Two small motors sit inside a robot's forked upper arm, one driving a belt in each cheek. I need the plate that mounts a motor and lets the fitter tension its belt, preferably the same plate for both.

Datum is the motor shaft, with x forward along the arm and y up, seen from outside the right cheek. The driven pulley lies ahead and 52 mm lower, so the belt slopes down by 11 degrees there and by 16 in the left cheek. The motor has a 40 mm square flange, a 30 mm pilot 2.5 mm high, and two M4 threads on a 46 mm circle at 45 and 225 degrees. It passes a 43 mm square window in the cheek. Round that is a machined pad, 86 by 45 mm, with M4 threads at (31, −8) and (−31, 0). The left cheek is the mirror image; the motor isn't.

The motor must slide 1.5 mm each way along x. The belt pulls with up to 350 N. Dry, closed room. 2,400 a year.

The cheeks are mirrored, so a flat plate can serve both if it is simply turned over. The motor's two threads then fall on the other diagonal, and I give the plate four holes on the 46 mm circle, of which each motor uses two.

It is laser cut from DC01, 2.5 mm thick. That equals the pilot's height, so the pilot centres in its 30.3 mm hole and doesn't stand out under the pulley.

Tensioning is done by two slots, 4.5 mm wide and 7.5 long, which let the plate slide 1.5 mm each way. The outline, 83 by 42 mm, is 1.5 mm smaller than the pad all round, so it keeps to the machined face.

Two M4 screws at about 3 kN each, with a friction of 0.15, hold 2 × 3 × 0.15 = 0.9 kN against the belt's 0.35. Zinc plating is enough in a closed room.

The part in build123d (millimetres):

```python
"""Motor plate."""

import math
from collections import namedtuple
from build123d import *

def ring(count, circle, start=0, centre=(0, 0), step=None):
    """Spots on a bolt circle."""
    turns = [math.radians(start + k * (step or 360 / count)) for k in range(count)]
    return [(centre[0] + circle / 2 * math.cos(t), centre[1] + circle / 2 * math.sin(t)) for t in turns]


def polar(radius, angle, centre=(0, 0)):
    return ring(1, 2 * radius, angle, centre)[0]


def grown(outline, by):
    return [(a, b, r + by) for a, b, r in outline]


Flat = namedtuple("Flat", "way level outline stock", defaults=[3])
Bore = namedtuple("Bore", "way level spots d floor cored fit", defaults=[0, None])
Pocket = namedtuple("Pocket", "way level outline floor")
BackFace = namedtuple("BackFace", "way level spot d bore")
BackSeat = namedtuple("BackSeat", "way level spot outline bore")
Slot = namedtuple("Slot", "way level spots d floor")
ORIGIN = (0, 0)
REAM_STOCK = 0.2
SEAM = 37
DISC_CUTTER = 5
DRILL_POINT = math.tan(math.radians(20))
PITCH = {3: 0.5, 4: 0.7, 5: 0.8, 6: 1, 8: 1.25, 10: 1.5, 12: 1.75, 16: 2}
CLEAR = {3: 3.4, 4: 4.5, 5: 5.5, 6: 6.6, 8: 9, 10: 11, 16: 18}
LeadIn = namedtuple("LeadIn", "length width angle")
O_RING = LeadIn(1.5, 1.5 * math.tan(math.radians(30)), 30)
Servo = namedtuple("Servo", "side length pilot pilot_length circle bolt bolts flange shaft shaft_length key tap tap_depth seal", defaults=[None])
SERVO_150 = Servo(40, 120, 30, 2.5, 46, 4, 2, 6, 8, 14.5, 3, 3, 8)
PLATE_SCREWS, MOTOR_PLATE = [(31, -8), (-31, 0)], 2.5  # a key reaches the front screw between the belt's two strands
PLATE_PAD = [(-33, 0, 10), (-18, -16, 6.5), (18, -16, 6.5), (33, -8, 10), (18, 16, 6.5), (-18, 16, 6.5)]


def point(axis, spot, level):
    a, b = spot[:2]
    return Vector({"X": (level, a, b), "Y": (a, level, b), "Z": (a, b, level)}[axis[-1]])


def sign(way):
    return -1 if way[0] == "-" else 1


def direction(way):
    return point(way, ORIGIN, sign(way))


def band(outline):
    """The arcs of an outline, each as start, middle and end; straight tangents join them."""
    if len(outline) == 1:
        (a, b, r), = outline
        return [((a + r, b), (a, b + r), (a - r, b)), ((a - r, b), (a, b - r), (a + r, b))]
    normals = []
    for (a, b, r), (c, d, s) in zip(outline, outline[1:] + outline[:1]):
        normals.append(math.atan2(d - b, c - a) - math.acos((r - s) / math.hypot(c - a, d - b)))
    arcs = []
    for k, (a, b, r) in enumerate(outline):
        sweep = (normals[k] - normals[k - 1]) % math.tau - (math.tau if r < 0 else 0)
        arcs.append([(a + r * math.cos(t), b + r * math.sin(t)) for t in (normals[k - 1] + sweep * f for f in (0, 0.5, 1))])
    return arcs


def sheet(axis, outline, level):
    arcs, edges = [[point(axis, p, level) for p in arc] for arc in band(outline)], []
    for arc, following in zip(arcs, arcs[1:] + arcs[:1]):
        edges.append(Edge.make_three_point_arc(*arc))
        if (arc[2] - following[0]).length > 1e-6:
            edges.append(Edge.make_line(arc[2], following[0]))
    return Face(Wire(edges))


def prism(axis, outline, start, end):
    return Solid.extrude(sheet(axis, outline, start), point(axis, ORIGIN, end - start))


def turned(profile, axis="Z", spot=ORIGIN):
    """A body of revolution from corners (radius, level), or (radius, level, fillet)."""
    corners = [point(axis, polar(c[0], SEAM, spot), c[1]) for c in profile]
    face = Face(Wire.make_polygon(corners))
    for corner, c in zip(corners, profile):
        if len(c) > 2:
            face = face.fillet_2d(c[2], [face.vertices().sort_by_distance(corner)[0]])
    return Solid.revolve(face, 360, Axis(point(axis, spot, 0), direction(axis)))


def tap_drill(size):
    return round(size - PITCH[size] + 0.01, 1)


def drilled_depth(cut):
    """How deep a hole's drill goes at full diameter: three pitches past a blind thread."""
    return cut.depth + (0 if cut.through else {"tap": 3 * PITCH.get(cut.d, 0), "ream": 1.5}.get(cut.kind, 0))


def removed(cut):
    """The bodies that one machined feature takes away."""
    out = sign(cut.way)
    if isinstance(cut, Flat):
        return [prism(cut.way, cut.outline, cut.level, cut.level + out * (cut.stock + 1))]
    if isinstance(cut, BackFace):  # with a lead-in for an O-ring
        steps = [(0, -O_RING.length), (cut.bore / 2, -O_RING.length), (cut.bore / 2 + O_RING.width, 0), (cut.d / 2, 0), (cut.d / 2, DISC_CUTTER), (0, DISC_CUTTER)]
        return [turned([(q, cut.level - out * down) for q, down in steps], cut.way, cut.spot)]
    if isinstance(cut, BackSeat):
        return [prism(cut.way, cut.outline, cut.level, cut.level - out * DISC_CUTTER)]
    if isinstance(cut, Slot):
        return [prism(cut.way, [(*spot, cut.d / 2) for spot in cut.spots], cut.level + out, cut.floor)]
    if isinstance(cut, Pocket):
        return [prism(cut.way, cut.outline, cut.level + out, cut.floor)]
    r = cut.d / 2
    if isinstance(cut, Bore):
        depth, lead = abs(cut.level - cut.floor), cut.fit.width if cut.fit else 0
        steps = [(0, -1), (r + lead, -1), *([(r + lead, 0), (r, cut.fit.length)] if lead else []), (r, depth), (0, depth)]
    elif cut.through or cut.kind == "flat":
        steps = [(0, -1), (r, -1), (r, cut.depth + cut.through), (0, cut.depth + cut.through)]
    else:
        core, depth = {"tap": tap_drill, "ream": lambda d: d - REAM_STOCK, "drill": float}[cut.kind](cut.d) / 2, drilled_depth(cut)
        steps = [(0, -1), (r, -1), *([(r, cut.depth), (core, cut.depth)] if core < r else []), (core, depth), (0, depth + core * DRILL_POINT)]
    return [turned([(q, cut.level - out * down) for q, down in steps], cut.way, spot) for spot in cut.spots]


def machine(cuts):
    """Takes the machined features out of the part that is being built."""
    for cut in cuts:
        add(removed(cut), mode=Mode.SUBTRACT)


def rounds(spots, d):
    return [[(*spot, d / 2)] for spot in spots]


MOTOR_PLATE_OUTLINE = grown(PLATE_PAD, -1.5)
MOTOR_PLATE_WINDOWS = [*rounds([ORIGIN], SERVO_150.pilot + 0.3), *rounds(ring(4, SERVO_150.circle, 45), CLEAR[4]),
                       *[[(*spot, CLEAR[4] / 2) for spot in ring(2, 3, 0, screw)] for screw in PLATE_SCREWS]]
axis = "Z"
outline = MOTOR_PLATE_OUTLINE
start = 0
end = MOTOR_PLATE
windows = MOTOR_PLATE_WINDOWS
cuts = ()

with BuildPart() as part:
    add(prism(axis, outline, start, end))
    for window in windows:
        add(prism(axis, window, start, end), mode=Mode.SUBTRACT)
    machine(cuts)

result = part.part
```
